We need the moving half of a concealed hinge for a flush steel door, 2 mm thick, in a flat trim. Two hinges carry each door, so 6,000 a year.

Datum: the hinge pin's axis; x away from the door, y back, in mm.

- Pin: 6 in diameter. The fixed knuckles leave 42 of its length free.
- Trim: 2 thick, y = -8.6 to -6.6. It covers the pin and ends at x = -23.
- Shut door: back face at y = -6.6, hinge edge at x = -24.5, free edge at x = -275.5.
- The door's frame is cut away for the leaf from x = -44.5 outward, 43 high.
- The door must open at least 95°, and the leaf itself has to stop it near 110°, against the trim.
- A 50 N push on the free edge of the open door, shared by both hinges, must not bend the leaf.
- Nothing of the hinge may show with the door shut.

The pin hides behind the trim, 23 mm outside the opening, so the leaf has to reach round the trim's edge. It does so in an arc about the pin. The arc's inner face has a radius of 25.5 mm, and the trim's front corner lies at √(23² + 8.6²) = 24.6 mm, which leaves 0.9 mm throughout the swing. At 110° the elbow between arc and spoke meets the trim's edge and stops the door.

The push gives each leaf 25 × 275.5 = 6,900 N mm. On a section of 41 × 3 mm that is 6,900/61.5 = 112 MPa, about a third of S355's yield; 2 mm would see 250 MPa.

The pad has only 10.5 mm of flat, too little for spot welds. Two TIG seams, 15 mm apart, hold it and take 25 × 240/15 = 400 N each.

The knuckle is curled to a 6.2 mm bore and clears the trim by 0.5 mm. At 6,000 a year a progressive die notches, curls and bends the leaf from strip.

The model, in OpenSCAD:

```openscad
// Door leaf. Its pad is too narrow for spots: it is TIG welded to the door over its whole height, by a fillet at the toe and a seam in the flare of the heel.

$fn = 180;

OPENING_W = 254;
DOOR_SWING = 110;
HINGE_PIN_D = 6;
KNUCKLE_CURL = 285;
KNUCKLE_PLAY = 0.2;
HINGE_X = 150;
HINGE_Y = 6.6;
GOOSENECK_R = 27;
DOOR_LEAF_T = 3;
DOOR_LEAF_H = 41;
DOOR_LEAF_X = 108;

function polar(radius, angle, about = [0, 0]) = about + radius * [cos(angle), sin(angle)];

function bearing(a, b) = atan2(b[1] - a[1], b[0] - a[0]);

// Points and headings along a bend of the centre line; a positive angle turns left.
function bend(at, heading, angle, radius) =
    let (
        inward = 90 * sign(angle),
        centre = polar(radius, heading + inward, at),
        steps = ceil($fn * abs(angle) / 360)
    )
    [for (i = [1 : steps])
        let (way = heading + angle * i / steps)
        [polar(radius, way - inward, centre), way]];

// Follows the moves: a number is a straight length, a pair is a bend's angle and inner radius.
function trace(poses, moves, t, i = 0) =
    i == len(moves) ? poses :
    let (
        last = poses[len(poses) - 1],
        at = last[0],
        heading = last[1],
        move = moves[i],
        next = is_list(move)
            ? bend(at, heading, move[0], move[1] + t / 2)
            : [[polar(move, heading, at), heading]]
    )
    trace(concat(poses, next), moves, t, i + 1);

// The section of sheet t thick that is bent along a path.
module strip(path, t) {
    poses = trace([[path[0], path[1]]], path[2], t);
    polygon(concat(
        [for (p = poses) polar(t / 2, p[1] - 90, p[0])],
        [for (i = [len(poses) - 1 : -1 : 0]) polar(t / 2, poses[i][1] + 90, poses[i][0])]
    ));
}

// Pad, gooseneck about the pin, spoke and knuckle. The spoke's elbow meets the trim's edge at full swing.
function door_leaf_path() =
    let (
        t = DOOR_LEAF_T,
        bore = (HINGE_PIN_D + KNUCKLE_PLAY) / 2,
        corner = 1.5 * t,
        edge = [OPENING_W / 2 - HINGE_X, -HINGE_Y],
        reach = norm(edge),
        elbow = GOOSENECK_R - corner,
        entry = asin((HINGE_Y - 2 * t) / (GOOSENECK_R + corner)),
        veer = asin((bore - t) / elbow),
        spoke = (bearing([0, 0], edge) + 360) % 360
            + acos((pow(reach, 2) + pow(elbow, 2) - pow(t, 2)) / (2 * reach * elbow))
            - DOOR_SWING,
        pad = HINGE_X - DOOR_LEAF_X - (GOOSENECK_R + corner) * cos(entry),
        moves = [
            pad,
            [90 + entry, t],
            [spoke - 180 - entry, GOOSENECK_R - t / 2],
            [veer - 90, t],
            elbow * cos(veer),
            [-KNUCKLE_CURL, bore]
        ]
    )
    [[DOOR_LEAF_X - HINGE_X, t / 2 - HINGE_Y], 0, moves];

linear_extrude(height = DOOR_LEAF_H, center = true)
    strip(door_leaf_path(), DOOR_LEAF_T);
```
